This is the turning output of a servo gearhead, 300 a year. Its front face is the datum and follows ISO 9409-1: boss Ø80 h8, bore Ø40 H7, eleven M6 and one 6 H7 dowel hole on Ø63. Behind it, a shaft seal needs a Ø101 land from 14.5 to 19.5 mm. A bearing inner ring of Ø90 bore lies from 21 to 37 mm, held from behind by a snap ring 3 mm thick with a 15° bevel. A thin gear cup of Ø80.8 drives the part: its Ø55 boss seats at 18 mm with twelve M5 screws and six Ø4 pins on Ø47, and a Ø26 spigot passes through it to 15.5 mm. The cup's wall runs back from there and swells by up to 0.3 mm. A fixed wall stands at 43 mm. The part carries 281 Nm, with 690 Nm of tilt.

Three circles meet here: the arm's pattern, the bearing and the cup. One piece of heat-treated 42CrMo4 bar, turned and then ground on bearing seat and pilot bore, keeps them true. The seal's land is plunge-ground as well, so that no turning lead carries grease past the lip.

The rear is a sleeve that carries the bearing outside and houses the cup inside. Its Ø82.5 bore leaves the cup 0.85 mm all round at rest. The seat is 0.02 mm over the bearing's bore, for a press fit. Tilt loads the snap ring with up to 690,000 / (π × 45²) = 108 N/mm, so its groove has the same 15° bevel: the ring wedges in and takes up end play. Under the groove 2.15 mm of wall remains.

The M5 threads overlap the pilot bore in depth, with 1 mm of steel between them. The bore is 12 mm deep and closed by a 3 mm floor, so grease stays in. The pin holes are reamed, with lead-ins.

CAD program (build123d, mm):

```python
"""Output flange."""

import math
from build123d import *

C02, C03, C05, C1 = [("chamfer", size) for size in (0.2, 0.3, 0.5, 1)]
R04, R1, R15, R2 = [("radius", size) for size in (0.4, 1, 1.5, 2)]
SLIP = 0.02  # comes off the diameter of a centring spigot
PRESS = 0.02  # goes on the seat of the bearing's inner ring, over the bore as measured
PITCH = {2.5: 0.45, 4: 0.7, 5: 0.8, 6: 1.0}  # ISO metric coarse
DRILL_POINT, REAM_STOCK = 140, 0.2
BEARING_ID = 90
BEARING_W = 16
BEARING_Z = 29
BEARING_FRONT, BEARING_REAR = BEARING_Z - BEARING_W / 2, BEARING_Z + BEARING_W / 2
CLIP_T = 3
CLIP_BEVEL, CLIP_BEVEL_D, CLIP_GROOVE_D, CLIP_GROOVE_Z = 15, 91, 86.8, BEARING_REAR - 0.25
OUTPUT_D = 101
SLEEVE_BORE, SLEEVE_Z, FLOOR_Z, CUP_SEAT_D, CUP_SEAT_Z = 82.5, 42.7, 19, 57, 18
SPIGOT_D, SPIGOT_FLOOR_Z = 26, 15
HUB_SCREWS = 12
HUB_SCREW_START = 0
HUB_PCD = 47
HUB_SCREW_M = 5
HUB_TAP_DEPTH = 7.5
PINS = 6
PIN_START = 15
PIN_D = 4
PIN_DEPTH = 6
BOSS_D, BOSS_L, CONE_D = 80, 6.5, 87
FLANGE_BORE, FLANGE_BORE_DEPTH, FLANGE_PCD, FLANGE_M = 40, 12, 63, 6
FLANGE_STEP, DOWEL_ANGLE, DOWEL_D = 22.5, 90, 6
FLANGE_ANGLES = [DOWEL_ANGLE + FLANGE_STEP * k for k in (1, 2, 4, 6, 7, 8, 9, 10, 12, 14, 15)]
FLANGE_TAP_DEPTH, DOWEL_DEPTH = 10, 6
SLEEVE_OUTSIDE = [(OUTPUT_D, BEARING_FRONT, C05), (BEARING_ID + PRESS, BEARING_FRONT, R04), (BEARING_ID + PRESS, SLEEVE_Z, C05)]
SLEEVE_INSIDE = [(0, SPIGOT_FLOOR_Z), (SPIGOT_D, SPIGOT_FLOOR_Z, R04), (SPIGOT_D, CUP_SEAT_Z, C05), (CUP_SEAT_D, CUP_SEAT_Z, R04),
                 (CUP_SEAT_D, FLOOR_Z, C03), (SLEEVE_BORE, FLOOR_Z, R2), (SLEEVE_BORE, SLEEVE_Z, C05)]
FLANGE_OUTSIDE = [(BOSS_D - SLIP, 0, C1), (BOSS_D - SLIP, BOSS_L, R04), (CONE_D, BOSS_L), (OUTPUT_D, BOSS_L + (OUTPUT_D - CONE_D) / 2)]
FLANGE_INSIDE = [(FLANGE_BORE, 0, C1), (FLANGE_BORE, FLANGE_BORE_DEPTH, R04), (0, FLANGE_BORE_DEPTH)]


def section(outside, inside=()):
    """The half section of a turned piece, from its outer and inner outline. Without an inner one it is solid."""
    corners = [*outside, *reversed(inside or [(0, outside[0][1]), (0, outside[-1][1])])]
    with BuildSketch(Plane.XZ) as half:
        Polygon(*[(d / 2, z) for d, z, *_ in corners], align=None)
        for d, z, (kind, size) in [corner for corner in corners if len(corner) == 3]:
            vertex = half.vertices().sort_by_distance((d / 2, z, 0))[0]
            chamfer(vertex, size) if kind == "chamfer" else fillet(vertex, size)
    return half.sketch


def spaced(count, start=0):
    return [start + 360 * k / count for k in range(count)]


def on_circle(pcd, angles):
    return [(pcd / 2 * math.cos(math.radians(a)), pcd / 2 * math.sin(math.radians(a))) for a in angles]


def drill_depth(m, tap_depth):
    """A blind tapped hole is drilled 1.6 pitches deeper than its thread."""
    return round(tap_depth + 1.6 * PITCH[m], 1)


def plain_hole(d, depth):
    """A flat-bottomed hole from z = 0 down, as a body to take away."""
    with BuildPart(mode=Mode.PRIVATE) as hole:
        Cylinder(d / 2, depth, align=(Align.CENTER, Align.CENTER, Align.MAX))
    return hole.part


def drilled_hole(d, depth):
    """The same with a drill's point below it."""
    tip = d / 2 / math.tan(math.radians(DRILL_POINT / 2))
    with BuildPart(mode=Mode.PRIVATE) as hole:
        revolve(section([(d, -depth), (d, 0)], [(0, -depth - tip), (0, 0)]), Axis.Z)
    return hole.part


def tapped_hole(m, depth):
    return plain_hole(m, depth) + drilled_hole(m - PITCH[m], drill_depth(m, depth))


def reamed_hole(d, depth):
    """A blind dowel hole with its lead-in, drilled 1 deeper than it is reamed."""
    with BuildPart(mode=Mode.PRIVATE) as hole:
        revolve(section([(d, -depth), (d, -C03[1]), (d + 2 * C03[1], 0)]), Axis.Z)
        add(drilled_hole(d - REAM_STOCK, depth + 1))
    return hole.part


def on_bevel(d):
    """The point at diameter d of the cone that the retaining ring shares with its groove."""
    return d, BEARING_REAR + CLIP_T - (CLIP_BEVEL_D - d) / 2 * math.tan(math.radians(CLIP_BEVEL))


def from_rear(z, places):
    return [Pos(x, y, z) for x, y in places]


def from_front(z, places):
    return [Pos(x, y, z) * Rot(180, 0, 0) for x, y in places]


HUB_SCREW_PLACES = on_circle(HUB_PCD, spaced(HUB_SCREWS, HUB_SCREW_START))
PIN_PLACES = on_circle(HUB_PCD, spaced(PINS, PIN_START))
FLANGE_PLACES = on_circle(FLANGE_PCD, FLANGE_ANGLES)
DOWEL_PLACES = on_circle(FLANGE_PCD, [DOWEL_ANGLE])


def output_blank(outside, inside):
    """The turned body with its finished rear: bearing sleeve, ring groove, cup seat with its threads and pin holes."""
    with BuildPart(mode=Mode.PRIVATE) as blank:
        revolve(section(outside + SLEEVE_OUTSIDE, inside + SLEEVE_INSIDE), Axis.Z)
        revolve(section([(CLIP_BEVEL_D, CLIP_GROOVE_Z), on_bevel(CLIP_BEVEL_D)], [(CLIP_GROOVE_D, CLIP_GROOVE_Z), on_bevel(CLIP_GROOVE_D)]), Axis.Z, mode=Mode.SUBTRACT)
        with Locations(from_rear(CUP_SEAT_Z, HUB_SCREW_PLACES)):
            add(tapped_hole(HUB_SCREW_M, HUB_TAP_DEPTH), mode=Mode.SUBTRACT)
        with Locations(from_rear(CUP_SEAT_Z, PIN_PLACES)):
            add(reamed_hole(PIN_D, PIN_DEPTH), mode=Mode.SUBTRACT)
    return blank.part


with BuildPart() as flange:
    add(output_blank(FLANGE_OUTSIDE, FLANGE_INSIDE))
    with Locations(from_front(0, FLANGE_PLACES)):
        add(tapped_hole(FLANGE_M, FLANGE_TAP_DEPTH), mode=Mode.SUBTRACT)
    with Locations(from_front(0, DOWEL_PLACES)):
        add(reamed_hole(DOWEL_D, DOWEL_DEPTH), mode=Mode.SUBTRACT)

result = flange.part
```
